Lower frame half of a drone's camera tilt mount, 300 a year, used outdoors and left in cars at 60 °C. Tilt axis is z, outer face z 0, camera end +x, airframe +y; mm.

- Bearing 12 × 3.5 on the axis, sliding from z 0.8 to 1.6; its disc rests at z 6.5. Knock 12 N sideways.
- Servo 22.6 × 12.1, x −38.4 to −15.8, underside z 3.5. Tab underside z 19.7; 2 mm tapping screw at x −40.8. Torque 0.196 N m, stalled at 6 V.
- Hexagon standoffs, 4.5: (−35.5, −8.8) from z 6.5; (−36.4, 9.2), z 8.9 to 28.9. M3 screws below, heads flush.
- Upper half meets it at z 26.5, y 6.35 to 11.75, and steps down 1.4 over the rear 1 mm; 1.5 mm dowel at (−12, 10).
- M3 inserts at x −24.8, z 4.5, ending at y ±12.35.
- Holes for airframe pegs, 5 mm, 4 deep: x −42.2 and −10.7, z 5.8.
- Camera sweeps radius 13.4 above z 11.7.

At 300 a year no mould pays, and PLA softens at 60 °C, so this is a PETG filament print. It lies on its outer face, so the wall and tab post grow upright.

The bearing's bore is 12.3 mm, with a sloping lip that ends its 0.8 mm of travel. The servo pocket is 23.2 × 12.7 mm. Eight ribs in it crush by 0.1 mm on the servo's foot, which absorbs print scatter. Its floor lies 0.2 mm below the servo, so the tab on its post sets the height.

The 5.4 mm wall is scooped to radius 14, which clears the camera by 0.56 mm. The short standoff's hexagon is wider than the wall can enclose, so its pocket opens through both faces.

Screw recesses are 1.9 mm deep for 1.65 mm heads. The rear ear and the front peg hole's rim end at y 12.35, level with the insert, so the airframe plate bears ahead of and behind its screw. The 5 mm peg holes need the same 0.3 mm of play as the bearing's bore, so the pegs are 4.7 mm at most. Shallow pockets lighten the outer face.

CAD program (CadQuery, mm):

```python
"""Idler plate."""

from math import cos, hypot, radians, sin, tan
import cadquery as cq

WIDTH = 23.5
SIDE = WIDTH / 2
REAR = -41
IDLER_T = 6.5
REAR_CHAMFER = 1.8
LEAD_IN = 0.3
SPOKES = 12
SPOKE_W = 1
RIM_R = 10.8
SHALLOW_DEPTH = 2.2  # of the pockets in the outer face
SEAT_WALL = 1.6  # from the bearing's rim to the pockets
POCKET_CORNER = 0.5
TRUSS = [(-18, -10.8), (-8.5, -10.8), (-13.5, -1.4)]
RIB_D, RIB_TIP = 1.2, 0.8
CRUSH = 0.1  # on each rib
BEARING_D = 12
BEARING_W = 3.5
BEARING_EDGE = 0.15
RELIEF_D = 10.8
SLIDING_PLAY = 0.3  # on the diameter of a printed bore
FLOAT = 0.8  # the way of the disc and its bearing toward +z
IDLER_BEARING_Z = 0.8
SWEEP_R = 14  # clears the corners of the camera's square body
MODULE = 1.15
TEETH = 19  # on each of two equal gears, which join the servo to the tilt axis and set its distance
CENTRES = MODULE * TEETH
SERVO_L = 22.6
SERVO_W = 12.1
SERVO_X = -CENTRES
SERVO_Z = 3.5  # sunk in the idler plate
SERVO_FRONT = SERVO_W / 2
SERVO_BACK = SERVO_FRONT - SERVO_L
SERVO_MID = SERVO_FRONT - SERVO_L / 2
SERVO_PLAY, FLOOR_GAP = 0.3, 0.2
SERVO_RIBS_X, SERVO_RIBS_Y = 17, 7.5  # between the ribs that grip its foot
CASE_CORNER = 1
DECK_Z = 16.2
TAB_HOLE_X = SERVO_BACK - 2.4
WALL_Y = SERVO_W / 2 + SERVO_PLAY
WALL_FRONT = -9
SPLIT_Z = 26.5
STEP_L, STEP_H, STEP_PLAY = 1, 1.4, 0.2  # the seam steps down at the rear
BACK_T = SERVO_X + SERVO_BACK - SERVO_PLAY - REAR  # the back wall, behind the servo
BACK_SLOPE = 45
POST_W, POST_PILOT_D, POST_PILOT_DEPTH = 4.8, 1.7, 7  # under the servo's rear tab
POST_X, POST_Z = SERVO_X + TAB_HOLE_X, SERVO_Z + DECK_Z
TAB_SEAT_Y = -5.5
DOWEL_AT = (-12, 10)
DOWEL_HOLE_D = 1.55
DOWEL_IN_WALL = 3
HEX_AF, HEX_PLAY = 4.5, 0.3
OPEN_X, OPEN_Y = -35.5, -8.8
CLOSED_X, CLOSED_Y = -36.4, 9.2
STANDOFFS = [(CLOSED_X, CLOSED_Y), (OPEN_X, OPEN_Y)]
SHORT_Z = 8.9
SLIT_W = 2.2
M3_CLEAR = 3.4
HEAD_ROOM = 6.2
BOTTOM_SINK = 1.9
INSERT_X, INSERT_Z = -24.8, 4.5
INSERT_D = 5.3
INSERT_BODY_D = 4.8
INSERT_COLLAR = 1
INSERT_PROUD = 0.2  # of the rim round it
INSERT_HOLE_DEPTH = 5
SWELL_R, SWELL_L = 3.4, 6
PAD_H = 0.6
PAD_Y = SIDE + PAD_H
SQUARE = 31.5
SQUARE_X, SQUARE_Z = -42.2, 5.8
SQUARE_HOLE_D, SQUARE_RIM_R = 5, 3.8
SQUARE_HOLE_DEPTH = 4
LOWER_EAR_W, LOWER_EAR_H, LOWER_EAR_CORNER = 8.6, 9.6, 2.5
GUSSET_R = 4.5


def level(z):
    return cq.Workplane("XY", origin=(0, 0, z))


def side(y):
    """A plane for sketches in x and z, which extrude toward -y."""
    return cq.Workplane("XZ", origin=(0, y, 0))


def wheel_pockets(inner_r):
    """The gaps between the spokes of a nose, from one radius out to the rim, where their corners are round."""
    spokes = level(0).polarArray(SIDE, 0, 360, SPOKES).rect(SIDE, SPOKE_W).extrude(SHALLOW_DEPTH)
    return (
        level(0).circle(RIM_R).circle(inner_r).extrude(SHALLOW_DEPTH)
        .cut(spokes)
        .edges("|Z")
        .filter(lambda e: hypot(e.Center().x, e.Center().y) > RIM_R - 0.1)
        .fillet(POCKET_CORNER)
    )


def standoff_pocket():
    """The short standoff's hexagon, open through both faces of the wall."""
    depth = SPLIT_Z - SHORT_Z
    corner_r = (HEX_AF + HEX_PLAY) / 2 / cos(radians(30))
    hexagon = [(corner_r * cos(radians(a)), corner_r * sin(radians(a))) for a in range(30, 390, 60)]
    place = cq.Workplane("XY", origin=(CLOSED_X, CLOSED_Y, SHORT_Z))
    slit = place.rect(SLIT_W, 2 * (CLOSED_Y - WALL_Y)).extrude(depth)
    return place.polyline(hexagon).close().extrude(depth).union(slit)


def crush_rib(length):
    """A crush rib that runs along z, and ends in a lead-in."""
    return (
        cq.Workplane("XZ")
        .polyline([(0, 0), (RIB_D / 2, 0), (RIB_D / 2, length - RIB_TIP), (RIB_D / 8, length), (0, length)])
        .close()
        .revolve(360, (0, 0, 0), (0, 1, 0))
    )


def floating_bore():
    """The disc's bearing slides in it from outside, as far as a sloping lip."""
    bore_r = (BEARING_D + SLIDING_PLAY) / 2
    relief_r = RELIEF_D / 2
    lip_z = IDLER_BEARING_Z + BEARING_W + FLOAT - BEARING_EDGE - SLIDING_PLAY / 2
    return (
        cq.Workplane("XZ")
        .polyline([
            (0, 0),
            (bore_r + LEAD_IN, 0),
            (bore_r, LEAD_IN),
            (bore_r, lip_z),
            (relief_r, lip_z + bore_r - relief_r),
            (relief_r, IDLER_T),
            (0, IDLER_T),
        ])
        .close()
        .revolve(360, (0, 0, 0), (0, 1, 0))
    )


floor = SERVO_Z - FLOOR_GAP
slope_top = IDLER_T + (SIDE + TAB_SEAT_Y) * tan(radians(BACK_SLOPE))
servo_room = (
    level(floor)
    .center(SERVO_X + SERVO_MID, 0)
    .rect(SERVO_L + 2 * SERVO_PLAY, 2 * WALL_Y)
    .extrude(SPLIT_Z)
    .edges("|Z")
    .fillet(CASE_CORNER)
)

plate = (
    level(0)
    .moveTo(REAR, -SIDE)
    .lineTo(0, -SIDE)
    .threePointArc((SIDE, 0), (0, SIDE))
    .lineTo(REAR, SIDE)
    .close()
    .extrude(IDLER_T)
    .faces("<X")
    .edges("<Z")
    .chamfer(REAR_CHAMFER)
)

# Pocket for the SG90 body, 22.6 x 12.1, with its lead-in; the tab sets the servo's height
plate = (
    plate.cut(servo_room)
    .faces(">Z")
    .edges(cq.selectors.BoxSelector((REAR + 1, 1 - SIDE, IDLER_T - 1), (0, SIDE - 1, IDLER_T + 1)))
    .chamfer(LEAD_IN)
)

# Lower part of the wall, scooped for the camera's sweep
wall = (
    level(SERVO_Z)
    .moveTo((REAR + WALL_FRONT) / 2, (WALL_Y + SIDE) / 2)
    .rect(WALL_FRONT - REAR, SIDE - WALL_Y)
    .extrude(SPLIT_Z - SERVO_Z)
    .cut(level(SERVO_Z).circle(SWEEP_R).extrude(SPLIT_Z - SERVO_Z))
)
step = (
    cq.Workplane("XY")
    .box(2 * (STEP_L + STEP_PLAY), WIDTH, 2 * (STEP_H + STEP_PLAY))
    .translate((REAR, SIDE, SPLIT_Z))
)
plate = plate.union(wall).cut(step)

# Gusset round the front peg hole
gusset = side(SIDE).center(SQUARE_X + SQUARE, SQUARE_Z)
plate = plate.union(gusset.circle(GUSSET_R).extrude(SIDE - WALL_Y)).union(
    gusset.moveTo(-GUSSET_R / 2, GUSSET_R / 2).rect(GUSSET_R, GUSSET_R).extrude(SIDE - WALL_Y)
)

# Back wall under the servo's rear tab, sloping down to the open side
plate = plate.union(
    cq.Workplane("YZ", origin=(REAR, 0, 0))
    .polyline([
        (-SIDE, SERVO_Z),
        (WALL_Y, SERVO_Z),
        (WALL_Y, POST_Z),
        (TAB_SEAT_Y, POST_Z),
        (TAB_SEAT_Y, slope_top),
        (-SIDE, IDLER_T),
    ])
    .close()
    .extrude(BACK_T)
)

# Post for the tab's screw
post = level(0).center(POST_X, 0)
plate = (
    plate.union(post.circle(POST_W / 2).extrude(POST_Z))
    .union(post.moveTo(0, WALL_Y / 2).rect(POST_W, WALL_Y).extrude(POST_Z))
    .copyWorkplane(level(POST_Z))
    .pushPoints([(POST_X, 0)])
    .cskHole(POST_PILOT_D, POST_PILOT_D + 2 * LEAD_IN, 90, POST_PILOT_DEPTH)
)

# Lower ear, and the rim of the front hole: the pads behind and ahead of the airframe's screws
ear = (
    side(PAD_Y)
    .center(SQUARE_X, LOWER_EAR_H / 2)
    .rect(LOWER_EAR_W, LOWER_EAR_H)
    .extrude(PAD_Y - WALL_Y)
    .edges("|Y")
    .fillet(LOWER_EAR_CORNER)
)
front_rim = cq.Solid.makeCone(
    SQUARE_RIM_R, SQUARE_RIM_R - PAD_H, PAD_H,
    cq.Vector(SQUARE_X + SQUARE, SIDE, SQUARE_Z), cq.Vector(0, 1, 0),
)
pad_holes = (
    side(PAD_Y)
    .pushPoints([(SQUARE_X, SQUARE_Z), (SQUARE_X + SQUARE, SQUARE_Z)])
    .circle(SQUARE_HOLE_D / 2)
    .extrude(SQUARE_HOLE_DEPTH)
)
plate = plate.union(ear).union(front_rim).cut(pad_holes)

# A swelling along the open side's insert, a raised rim round each, and their holes
rim_h = PAD_H - INSERT_PROUD
plate = plate.union(side(-SIDE).center(INSERT_X, INSERT_Z).circle(SWELL_R).extrude(-SWELL_L))
for way in (-1, 1):
    rim = cq.Solid.makeCone(
        SWELL_R, SWELL_R - rim_h, rim_h,
        cq.Vector(INSERT_X, way * SIDE, INSERT_Z), cq.Vector(0, way, 0),
    )
    mouth = cq.Plane(origin=(INSERT_X, way * PAD_Y, INSERT_Z), xDir=(1, 0, 0), normal=(0, way, 0))
    plate = (
        plate.union(rim)
        .copyWorkplane(cq.Workplane(mouth))
        .pushPoints([(0, 0)])
        .cboreHole(INSERT_BODY_D, INSERT_D, INSERT_COLLAR, INSERT_HOLE_DEPTH)
    )

plate = plate.cut(servo_room)

# Two ribs on each side of the pocket grip the servo's foot
rib_out = RIB_D / 2 - CRUSH
corners = [(SERVO_RIBS_X / 2, SERVO_W / 2 + rib_out), (SERVO_L / 2 + rib_out, SERVO_RIBS_Y / 2)]
rib = crush_rib(IDLER_T - LEAD_IN - floor)
for x, y in corners:
    for i in (-1, 1):
        for k in (-1, 1):
            plate = plate.union(rib.translate((SERVO_X + SERVO_MID + i * x, k * y, floor)))

# The standoff's pocket, with a lead-in on its front and rear flats
plate = plate.cut(standoff_pocket())
lead_in = cq.Workplane("XY").box(2 * LEAD_IN, HEX_AF / 2, 2 * LEAD_IN).rotate((0, 0, 0), (0, 1, 0), 45)
for way in (-1, 1):
    plate = plate.cut(lead_in.translate((CLOSED_X + way * (HEX_AF + HEX_PLAY) / 2, CLOSED_Y, SPLIT_Z)))

plate = (
    plate.copyWorkplane(level(SPLIT_Z))
    .pushPoints([DOWEL_AT])
    .cskHole(DOWEL_HOLE_D, DOWEL_HOLE_D + 2 * LEAD_IN, 90, DOWEL_IN_WALL)
)

# The screws of both standoffs are sunk, so that the plate lies flat
# The open side's recess breaks through the edge as the wall side's does, since so thin a skin doesn't print
plate = plate.cut(level(0).pushPoints(STANDOFFS).circle(M3_CLEAR / 2).extrude(SHORT_Z))
plate = plate.cut(level(0).pushPoints(STANDOFFS).circle(HEAD_ROOM / 2).extrude(BOTTOM_SINK))

plate = plate.cut(floating_bore())

# Pockets in the outer face: between spokes round the bearing, and one triangle
plate = plate.cut(wheel_pockets(BEARING_D / 2 + SEAT_WALL))
plate = plate.cut(
    level(0).polyline(TRUSS).close().extrude(SHALLOW_DEPTH).edges("|Z").fillet(POCKET_CORNER)
)

result = plate
```
